This gear runs the arm's cycle: one turn per start or stop, then it must park clear of its drive. 50,000 a year, 73,000 cycles each.

Heights count from the clip below it on a fixed 5 mm stud; angles are seen from above.
- Drive: a 26-tooth pinion, module 1, 20°, axis 60.15 mm away at 180°, from 0.1 to 5.2 mm, turning clockwise.
- Follower: a 5 mm round collar on the 0° line, reaching down to 8.6 mm from a slide at 9.9 mm. A spring presses it inward with 8 to 11.5 N. It must go from 9.5 to 28.5 mm from the axis and back.
- A trip plate (1.2 mm) and above it a pawl (3 mm) turn on a 3 mm pin at radius 38 mm, 206°. The pawl's slot takes a 2 mm stop peg 7.5 mm from that pin, at 286°.
- A tab hanging 1.7 mm above the gear stands at 35.4 mm radius after a trip and must be drawn in to about 33 mm.

Gear, cam, peg and rib come out of one acetal moulding, which slides well on steel and needs no assembly. It has 94 places for teeth. Five are left out, so the parked gear clears the pinion by 0.4 mm. The first tooth to engage is 0.5 mm shorter, which eases it into mesh.

The cam is a plain 34 mm disc set 9 mm off centre, giving 18 mm of stroke. A notch 1 mm deep adds the last millimetre, and the follower's spring holds the gear parked in it. The spring's turning load is at most about 11.5 × 9 = 104 N·mm, or 2.2 N at the teeth.

The cam is hollow with a 2.5 mm wall, and the web is 2.5 mm too, so it cools evenly and stays flat. A long hub with a 5.2 mm bore steadies it on the stud. On top stand the pawl's peg and a curved rib whose inner face closes in to 33.1 mm, drawing the tab back.

The model, in CadQuery:

```python
"""Cam gear. Its z = 0 lies 18.9 mm above the clip."""

from math import acos, cos, degrees, pi, radians, sin, tan
import cadquery as cq


def polar(radius, angle, at=(0, 0)):
    return at[0] + radius * cos(radians(angle)), at[1] + radius * sin(radians(angle))


WALL = 2.5
SHEET = 1.21
HUB_Z = -18.8
LOWER = -9
STUD_D = 5
MODULE = 1
GEAR_N = 94
GAP_N = 5
FIRST_TOOTH = 0.5
GEAR_TOP, GEAR_W, CAM_R, ECCENTRIC, NOTCH = -14.5, 3.6, 17, 9, 1  # the pawl passes under the slides even as the gear rocks on its stud
COLLAR_D, COLLAR_H = 3.8, 1.3  # the main slide's drawn collar follows the cam
FOLLOWER_U = CAM_R - ECCENTRIC - NOTCH + (COLLAR_D + SHEET) / 2
PAWL = polar(38, 206)
PAWL_STOP = (7.5, 286)
PEG_D = 2
RESET_RIB = (38, 40), (35.4, 20), (34.1, 0)  # the middle of the rib that draws the tab back in


def boss(at, d, z0, z1, draft=0):
    """A round boss from z0 to z1, d across at z0 and narrowing by the draft."""
    height = abs(z1 - z0)
    base, way = cq.Vector(*at, z0), cq.Vector(0, 0, z1 - z0)
    if draft:
        solid = cq.Solid.makeCone(d / 2, d / 2 - height * tan(radians(draft)), height, base, way)
    else:
        solid = cq.Solid.makeCylinder(d / 2, height, base, way)
    return cq.Workplane(obj=solid)


def arc_slot(points, width, z):
    """The outline of a round-ended slot along the arc through three points."""
    points = [cq.Vector(*p) for p in points]
    centre = cq.Edge.makeThreePointArc(*points).arcCenter()
    sides = [(p - centre).normalized() * (width / 2) for p in points]
    outer = [p + s for p, s in zip(points, sides)]
    inner = [p - s for p, s in zip(points, sides)]
    return (
        cq.Workplane("XY", origin=(0, 0, z))
        .moveTo(outer[0].x, outer[0].y)
        .threePointArc(outer[1], outer[2])
        .tangentArcPoint(inner[2], relative=False)
        .threePointArc(inner[1], inner[0])
        .tangentArcPoint(outer[0], relative=False)
        .close()
    )


def toothed(teeth, gap, z):
    """Involute teeth of 20 degrees; gap teeth are missing on the -x side."""
    pitch = MODULE * teeth / 2
    base, root, tip = pitch * cos(radians(20)), pitch - 1.25 * MODULE, pitch + MODULE
    involute = lambda r: tan(acos(min(base / r, 1))) - acos(min(base / r, 1))
    flank = [(r, degrees((pi / 2 - 0.15) / teeth + involute(pitch) - involute(r))) for r in (root, pitch, tip)]
    ways = [180 + 360 * k / teeth for k in range((gap + 1) // 2, teeth - gap // 2)]
    profile = cq.Workplane("XY", origin=(0, 0, z)).moveTo(*polar(root, ways[0] - flank[0][1]))
    for way, after in zip(ways, ways[1:] + [ways[0] + 360]):
        up, down = [polar(r, way - a) for r, a in flank], [polar(r, way + a) for r, a in flank[::-1]]
        profile = (
            profile.threePointArc(up[1], up[2])
            .lineTo(*down[0])
            .threePointArc(down[1], down[2])
            .threePointArc(polar(root, (way + after) / 2), polar(root, after - flank[0][1]))
        )
    return profile.close()


ORIGIN = (0, 0)
CAM_TOP = LOWER - 0.3

tip = MODULE * (GEAR_N / 2 + 1)
first_tooth = (
    cq.Workplane("XY", origin=(0, 0, GEAR_TOP - GEAR_W))
    .center(tip + (1 - FIRST_TOOTH) / 2, 0)
    .rect(1 + FIRST_TOOTH, 2.4)
    .extrude(GEAR_W)
    .rotate((0, 0, 0), (0, 0, 1), 180 - 180 * (GAP_N + 1) / GEAR_N)
)

result = (
    toothed(GEAR_N, GAP_N, GEAR_TOP - GEAR_W)
    .extrude(GEAR_W)
    .cut(first_tooth)
    .cut(boss(ORIGIN, GEAR_N * MODULE - 8, GEAR_TOP - GEAR_W, GEAR_TOP - WALL))
    .union(boss((-ECCENTRIC, 0), 2 * CAM_R, CAM_TOP, GEAR_TOP, -0.55))
    .cut(boss((-ECCENTRIC, 0), 2 * CAM_R - 5, CAM_TOP, GEAR_TOP, 1))
    .cut(boss((FOLLOWER_U + 0.6, 0), COLLAR_D + SHEET + 1.2, CAM_TOP, LOWER - COLLAR_H - 1))  # parks the gear
    .union(boss(ORIGIN, 8, GEAR_TOP, CAM_TOP, 1))
    .union(boss(ORIGIN, 9, GEAR_TOP - WALL, HUB_Z, 1))
    .union(boss((-ECCENTRIC, 0), 3, GEAR_TOP - WALL, HUB_Z, 1))  # takes the gate, where nothing passes
    .union(boss(PAWL, 6.4, GEAR_TOP - WALL, GEAR_TOP - GEAR_W))
    .union(boss(polar(*PAWL_STOP, PAWL), PEG_D, GEAR_TOP, GEAR_TOP + 3))
    .union(arc_slot([polar(*at) for at in RESET_RIB], 2, GEAR_TOP).extrude(2.5))
    .cut(boss(ORIGIN, STUD_D + 0.2, HUB_Z, 0))
    .cut(boss(PAWL, 2.95, HUB_Z, 0))
)
```
